In a robot's upper arm a servo turns the forearm about the arm's length. This part carries the forearm in bearings and takes the servo's torque. Datum: top face of the elbow's plate, heights upward.

- Elbow plate: 4 mm thick, with four M3 clearance holes on 59 mm, screws from below.
- Two 6805 bearings (25 mm bore, inner rings 28.8 mm outside) stand together from 26.5 to 40.5 mm. Below them a fixed lip, 33 mm in bore, reaches down to 24.
- Servo horn: 20 mm across, face at 43 mm, four M3 threads on 14 mm, reached only from below.
- A cable coil round the part closes to 47 mm inside, between 7 and 18 mm.
- Loads: 4.1 N m of torque, 2.4 N m of bending, 12 N of pull.
- 200 a year.

Everything here is round and on one axis, so I turn it from 6061 bar and drill the screw circles afterwards. Bearing seat and horn recess can be cut true to each other.

The journal is 25.01 mm, a light press in the inner rings. They sit against a 28 mm shoulder, just under the rings' 28.8 mm, and a circlip in a groove at 40.5 mm holds them against the pull. The same 28 mm neck passes the fixed lip and leaves the cable coil free.

The horn is centred in a recess 20.05 mm wide and 1.5 mm deep. Its four screws go through a 7.5 mm floor. They come from below, so the spindle is bored to 21 mm up to that floor: the heads reach 14 + 5.5 = 19.5 mm across. Bored out, the journal still sees only about 3 MPa from 2.4 N m.

At the foot a 66 mm flange, 6 mm thick, has four M3 threads for the elbow plate.

The part in CadQuery (millimetres):

```python
"""Twist spindle."""

import cadquery as cq

ELBOW_DOWN = 194
SERVO = (58, 34, 44, 14)
HORN_D, HORN_H, HORN_PCD = 20, 3, 14
B6805 = (25, 28.8, 37, 7)
K5 = 0.01
BLOCK_H = 22
BLOCK_TOP = -100
BLOCK_LIP = (33, 2.5)
SPINDLE_FLANGE, SPINDLE_PCD, SPINDLE_NECK, SPINDLE_BORE, SPINDLE_FLOOR = (66, 6), 59, 28, 21, 7.5
SPINDLE_PILOT = (HORN_D + 0.05, 1.5)  # the recess that centres the servo on it
ELBOW_PLATE_T = 4
SPINDLE_Z = -ELBOW_DOWN + SERVO[0] - SERVO[3] + ELBOW_PLATE_T
SPINDLE_L = BLOCK_TOP - HORN_H - SPINDLE_Z
BEARING_Z = BLOCK_TOP - BLOCK_H + BLOCK_LIP[1]
CLEAR = {3: 3.4, 4: 4.5, 5: 5.5, 6: 6.6, 8: 9, 10: 11}  # clearance holes; tapped holes are drawn at their major diameter

CLIP_25, CLIP_GROOVE = (23.9, 1.2, 3), 1.3  # DIN 471: groove diameter, thickness, greatest width
SPINDLE_SEAT = BEARING_Z - SPINDLE_Z
SPINDLE_CLIP = SPINDLE_SEAT + 2 * B6805[3]
SPINDLE_TOP = SPINDLE_L + SPINDLE_PILOT[1]


def spindle_profile():
    (flange, flange_t), neck, journal = SPINDLE_FLANGE, SPINDLE_NECK / 2, (B6805[0] + K5) / 2
    groove = CLIP_25[0] / 2
    return [
        (flange / 2, 0),
        (flange / 2, flange_t - 1),
        (flange / 2 - 1, flange_t),
        (neck, flange_t),
        (neck, SPINDLE_SEAT),
        (journal, SPINDLE_SEAT),
        (journal, SPINDLE_CLIP),
        (groove, SPINDLE_CLIP),
        (groove, SPINDLE_CLIP + CLIP_GROOVE),
        (journal, SPINDLE_CLIP + CLIP_GROOVE),
        (journal, SPINDLE_TOP - 1),
        (journal - 1, SPINDLE_TOP),
    ]


floor, pilot = SPINDLE_L - SPINDLE_FLOOR, SPINDLE_PILOT[0] / 2
bore_profile = [
    (pilot + 0.4, SPINDLE_TOP),
    (pilot, SPINDLE_TOP - 0.4),
    (pilot, SPINDLE_L),
    (0, SPINDLE_L),
    (0, floor),
    (SPINDLE_BORE / 2, floor),
    (SPINDLE_BORE / 2, 0),
]

result = (
    cq.Workplane("XZ")
    .polyline(spindle_profile() + bore_profile)
    .close()
    .revolve(360, (0, 0, 0), (0, 1, 0))
    # servo horn screws
    .copyWorkplane(cq.Workplane("XY", origin=(0, 0, SPINDLE_L)))
    .polarArray(HORN_PCD / 2, 45, 360, 4)
    .hole(CLEAR[3], SPINDLE_FLOOR)
    # flange screws
    .copyWorkplane(cq.Workplane("XY", origin=(0, 0, SPINDLE_FLANGE[1])))
    .polarArray(SPINDLE_PCD / 2, 0, 360, 4)
    .hole(3, SPINDLE_FLANGE[1])
)
```
